The top of a glass table is a plywood deck over a shallow air box, and this part props the deck between the box's two long walls. The walls stand 573.8 mm apart and are 82.55 mm high, with the deck lying on their top edges. The box's floor is 72 mm below the deck, and blower air must pass freely from one side of the part to the other. Rows of air holes in the deck run parallel to the part, 90 mm to one side of its centre line and 100 mm to the other. Allow for a person leaning on the deck with 1 kN at mid-span. 480 are needed yearly.

Air sets the height. A rib as deep as the box would cut it into closed chambers, so I use a 38.1 mm square tube, welded flush with the tops of the walls. That leaves 34 mm open beneath it, along its whole length.

With 1 kN at mid-span the bending moment is 1,000 x 0.574 / 4 = 143 N m. A 3 mm wall gives about 35 MPa and a sag of 0.2 mm, so a taller section would only cost airflow. The tube's width keeps it well clear of both rows of air holes.

Sawn S235 tube needs only two square cuts, to 573.8 mm, and is welded between the walls.

The model, in build123d:

```python
"""Outer rib."""

from build123d import *

WALL = 3  # of the tube
TABLE_W = 2080
OUTER_W = 650
DECK = 18
FRAME_W = 38.1
AIR_HOLE, AIR_PITCH, AIR_COLUMNS = 3, 190, 11
SCREW_PITCH = 92
SCREWS_A_ROW = 7
SCREW_SINK = 11.2
SLOT_X, SLOT_W = 990, 40
OUTER_SLOT = (42, 556)
OUTER_STUB = 450
CLEAR = {3: 3.4, 4: 4.5, 5: 5.5, 6: 6.6, 8: 9, 10: 11, 12: 13.5, 20: 22}
Z = Vector(0, 0, 1)
CUT = Mode.SUBTRACT


def row(pitch, count, centre=0):
    return [centre + (k - (count - 1) / 2) * pitch for k in range(count)]


class Section:
    """The layout of a table section, from the edge that is nearer the table's end."""

    def __init__(self, y, width, deck, plenum, slot, rows, stub):
        self.y, self.width, self.deck, self.stub = y, width, deck, stub
        self.span, self.middle = width - FRAME_W - plenum, (plenum + width - FRAME_W) / 2
        self.slot, self.lifter = slot[1] - slot[0], sum(slot) / 2
        self.air_holes = [(x, y) for x in row(AIR_PITCH, AIR_COLUMNS, TABLE_W / 2 + 10) for y in row(AIR_PITCH, rows, self.middle)]
        self.screws = [(x, y) for x in (FRAME_W / 2, TABLE_W - FRAME_W / 2) for y in row(SCREW_PITCH, SCREWS_A_ROW, width / 2)]


OUTER = Section(0, OUTER_W, 0, FRAME_W, OUTER_SLOT, 3, OUTER_STUB)


def table_top(section, screw_hole):
    """The deck's outline, with its slot and holes."""
    with BuildSketch() as top:
        with Locations((0, section.deck)):
            Rectangle(TABLE_W, section.width - section.deck, align=(Align.MIN, Align.MIN))
        with Locations((SLOT_X, section.lifter)):
            RectangleRounded(SLOT_W, section.slot, 6.5, mode=CUT)
        with Locations(*section.air_holes):
            Circle(AIR_HOLE / 2, mode=CUT)
        with Locations(*section.screws):
            Circle(screw_hole / 2, mode=CUT)
    return top.sketch


def deck(section):
    with BuildPart() as board:
        extrude(table_top(section, CLEAR[5]), DECK, dir=Z)
        with Locations(*[(x, y, DECK) for x, y in section.screws]):
            CounterSinkHole(CLEAR[5] / 2, SCREW_SINK / 2, counter_sink_angle=90)
    return board.part


axis = "Y"
length = OUTER.span
w = FRAME_W
h = FRAME_W
wall = WALL

with BuildPart() as part:
    with BuildSketch({"X": Plane.YZ, "Y": Plane.ZX, "Z": Plane.XY}[axis].offset(-length / 2)):
        RectangleRounded(w, h, 2 * wall)
        RectangleRounded(w - 2 * wall, h - 2 * wall, wall, mode=CUT)
    extrude(amount=length)

result = part.part
```
